Design the middle body of a servo motor, 82.5 mm long, which holds the wound stator and joins the two end shields. From its front end: the stator core, 75.05 to 75.14 mm across and 55 mm long, must stop at 15.5 mm. An insulator 72.8 mm across stands ahead of it. Each shield enters 5 mm with a 74.96 mm spigot and a 1.5 mm O-ring, and is held by four M4 screws, one on each side, 35.5 mm out and 22 mm clockwise of the side's middle as seen from the front, reaching about 10 mm in. The shields are 80 mm across flat sides 53 mm wide. M6 mounting screws with 10 mm heads, on a 90 mm circle at 45°, must pass along the corners. The body passes on 4.8 N m, sheds the motor's heat and reaches about 100 °C; 10,000 are needed a year.

Only 2.5 mm of wall remains between a 75 mm bore and an 80 mm frame, so a drafted casting is a poor fit. An extruded 6063-T6 section keeps its wall along the whole length and conducts heat well.

The section is a cross with hollow corners for the M6 screws. Grooves 2 mm deep add cooling surface and keep clear of the tie holes. The metal beside the hollows is solid; M4 holes are drilled 14.5 mm deep from each end and threaded for 12 mm.

The extruded 72.6 mm hole is bored to 75 mm for stator and spigots alike, so they share an axis. A 73.6 mm land gives the core a 0.7 mm shoulder and still passes the insulator. An undercut behind it lets the core seat squarely.

At 180 °C the bore grows by 75 × 23.5e-6 × 160 = 0.28 mm, enough to drop in the largest core. At 100 °C in service the fit loses about 0.07 mm, so the core is also bonded.

CAD program (CadQuery, mm):

```python
"""Housing."""

from math import cos, radians, sin
import cadquery as cq

FRAME = 80
HALF = FRAME / 2
FRONT_L = 19.5
HOUSING_L = 82.5
TIE_ASIDE = 22
TIE_OUT = 35.5
LEAD = 0.5
HOUSING_W, HOUSING_R, HOUSING_HOLLOW_R = 52, 2.5, 7
GROOVE_W, GROOVE_DEPTH, GROOVES_ASIDE = 3.1, 2, (-16.4, 16.4, 21.7)
FLUTE_W, FLUTE_DEPTH, FLUTES_OUT = 1.6, 1, (32.6, 35.2)
BORE_D, LAND_D, LAND_START = 75, 73.6, 5.5  # the stator stops on the land
M4_DRILL, TIE_THREAD_L, TIE_DRILLED = 3.3, 12, 14.5
UNDERCUT_W, UNDERCUT_DEPTH = 2, 0.25
CORE_AT = 35


def turned(point, angle):
    (x, y), c, s = point, cos(radians(angle)), sin(radians(angle))
    return x * c - y * s, x * s + y * c


TIE_SCREWS = [turned((-TIE_ASIDE, TIE_OUT), a) for a in (0, 90, 180, 270)]


def section(points):
    """A half section through (radius, z) points, revolved about Z."""
    return cq.Workplane("XZ").polyline(points).close().revolve(360, (0, 0), (0, 1))


def housing_extrusion():
    """The extruded section: a cross with hollow corners, and solid metal beside them for the tie screws."""
    w = HOUSING_W / 2
    inner = cq.selectors.BoxSelector((-w - 1, -w - 1, 0), (w + 1, w + 1, HOUSING_L))
    body = (
        cq.Workplane("XY")
        .rect(FRAME, HOUSING_W)
        .extrude(HOUSING_L)
        .union(cq.Workplane("XY").rect(HOUSING_W, FRAME).extrude(HOUSING_L))
        .edges("|Z and (>X or <X or >Y or <Y)")
        .fillet(HOUSING_R)
        .edges("|Z")
        .edges(inner)
        .fillet(HOUSING_HOLLOW_R)
    )
    grooves = (
        cq.Workplane("XY")
        .pushPoints([(aside, HALF) for aside in GROOVES_ASIDE])
        .rect(GROOVE_W, 2 * GROOVE_DEPTH)
        .extrude(HOUSING_L)
        .edges("|Z")
        .fillet(0.8)
    )
    flutes = (
        cq.Workplane("XY")
        .pushPoints([(w, out) for out in FLUTES_OUT])
        .rect(2 * FLUTE_DEPTH, FLUTE_W)
        .extrude(HOUSING_L)
        .edges("|Z")
        .fillet(0.5)
    )
    for a in (0, 90, 180, 270):
        body = body.cut(grooves.rotate((0, 0, 0), (0, 0, 1), a))
        body = body.cut(flutes.rotate((0, 0, 0), (0, 0, 1), a))
    return body


LAND_END = CORE_AT - FRONT_L

r, land = BORE_D / 2, LAND_D / 2
p = housing_extrusion().cut(section([
    (0, 0), (r + LEAD, 0), (r, LEAD), (r, LAND_START), (land, LAND_START), (land, LAND_END),
    (r + UNDERCUT_DEPTH, LAND_END), (r + UNDERCUT_DEPTH, LAND_END + UNDERCUT_W), (r, LAND_END + UNDERCUT_W),
    (r, HOUSING_L - LEAD), (r + LEAD, HOUSING_L), (0, HOUSING_L),
]))
for radius, depth in ((2, TIE_THREAD_L), (M4_DRILL / 2, TIE_DRILLED)):
    holes = cq.Workplane("XY").pushPoints(TIE_SCREWS).circle(radius).extrude(depth)
    p = p.cut(holes).cut(holes.translate((0, 0, HOUSING_L - depth)))

result = p
```
